Inside a radiator cap, a rubber gasket seals the rim of the filler neck and a coil spring loads the valve below. One part has to locate both. Zero is the underside of a spring disc above it, at its flat middle, 25 across; depths are in mm below that. Further out, the disc slopes down to just above the gasket, at 45 across. On the neck, the cap's shell backs the disc's middle from 14.8 across outward.

- Rivet: shoulder 5.6 across, ending at 1.2; a 4.1 tail goes on down and clamps this part against the shoulder, with a flat-roofed bell, 14 across, under it.
- An O-ring, 5.5 bore and 1.5 cord, must seal between shoulder and spring disc.
- Gasket: 26 bore, 50.5 outside, 1.2 thick, underside at 2.9. It must stay on before the cap is fitted.
- Coil spring: 24 outside, pushing up with up to 94 N. The bell can add 156 N.
- The neck's bore is at least 41.15.
- Glycol coolant, -40 to 130 °C.
- Yearly need: 1,000,000.

Three rings have to be centred on one axis, so I use one stepped pressing of 0.76 mm stainless 304.

In the middle, a dimple 1.2 mm deep meets the end of the rivet's shoulder. Its conical wall crowds the O-ring against both the shoulder and the spring disc, which closes the leak through the rivet's hole. The flat hub round it lies against the disc, so the coil spring's 94 N passes almost straight up.

The hub's edge turns down in a step. Inside, its wall is about 25.2 mm across level with the top coil, which centres the 24 mm spring. Outside, it is about 26.9 mm across where the gasket sits, which stretches the 26 mm bore by some 3% and holds it on.

A flange at the foot of the step carries the gasket's inner part. At 38 mm across it enters the neck with 1.6 mm to spare all round. The piece is drawn, restruck, pierced and tumbled, so that no burr cuts the rubber.

The part in CadQuery (millimetres):

```python
"""Gasket support. Its dimple is the O-ring's gland, its hub cups the pressure spring, and its flange carries the gasket off the neck.

Z = 0 is the hub's underside, 0.76 mm below the underside of the spring disc."""

import math

import cadquery as cq

RIVET_D = 4.1
DISC_DROP = 1.7
GASKET_T = 1.2
SUPPORT_T, SUPPORT_D, SUPPORT_R = 0.76, 38, 0.8  # enters the neck's bore
SUPPORT_HUB_D, SUPPORT_STEP_D = 24.8, 25.8  # the step centres the spring inside it and the gasket round it
GLAND_FLOOR_D, GLAND_TOP_D, GLAND_DEPTH = 7.6, 11.2, 1.2  # its cone crushes the O-ring against rivet and disc spring
SUPPORT_DROP = DISC_DROP + GASKET_T


def sheet_section(points, t, inside_radii):
    """Half section of a round pressing, from the corners of its underside, listed from the axis outward."""
    p = [cq.Vector(*point) for point in points]

    # ends of the underside's straight runs, with a bend between each two runs
    under = [p[0]]
    for a, b, c, r in zip(p, p[1:], p[2:], inside_radii):
        before, after = (b - a).normalized(), (c - b).normalized()
        turns_up = before.cross(after).z > 0
        reach = (r + t if turns_up else r) * math.tan(before.getAngle(after) / 2)
        under += [b - before * reach, b + after * reach]
    under.append(p[-1])

    top = []
    for a, b in zip(under[::2], under[1::2]):
        run = (b - a).normalized()
        normal = cq.Vector(-run.y, run.x)
        top += [a + normal * t, b + normal * t]

    half = cq.Workplane("XZ").moveTo(top[0].x, top[0].y)
    for side in (under, top[::-1]):
        half = half.lineTo(side[0].x, side[0].y).lineTo(side[1].x, side[1].y)
        for bend_end, run_end in zip(side[2::2], side[3::2]):
            half = half.tangentArcPoint((bend_end.x, bend_end.y), relative=False).lineTo(run_end.x, run_end.y)
    return half.close()


points = [(RIVET_D / 2, -GLAND_DEPTH), (GLAND_FLOOR_D / 2, -GLAND_DEPTH), (GLAND_TOP_D / 2, 0),
          (SUPPORT_HUB_D / 2, 0), (SUPPORT_STEP_D / 2, -SUPPORT_DROP), (SUPPORT_D / 2, -SUPPORT_DROP)]
support = sheet_section(points, SUPPORT_T, [SUPPORT_R] * 4).revolve(360, (0, 0, 0), (0, 1, 0))

result = support
```
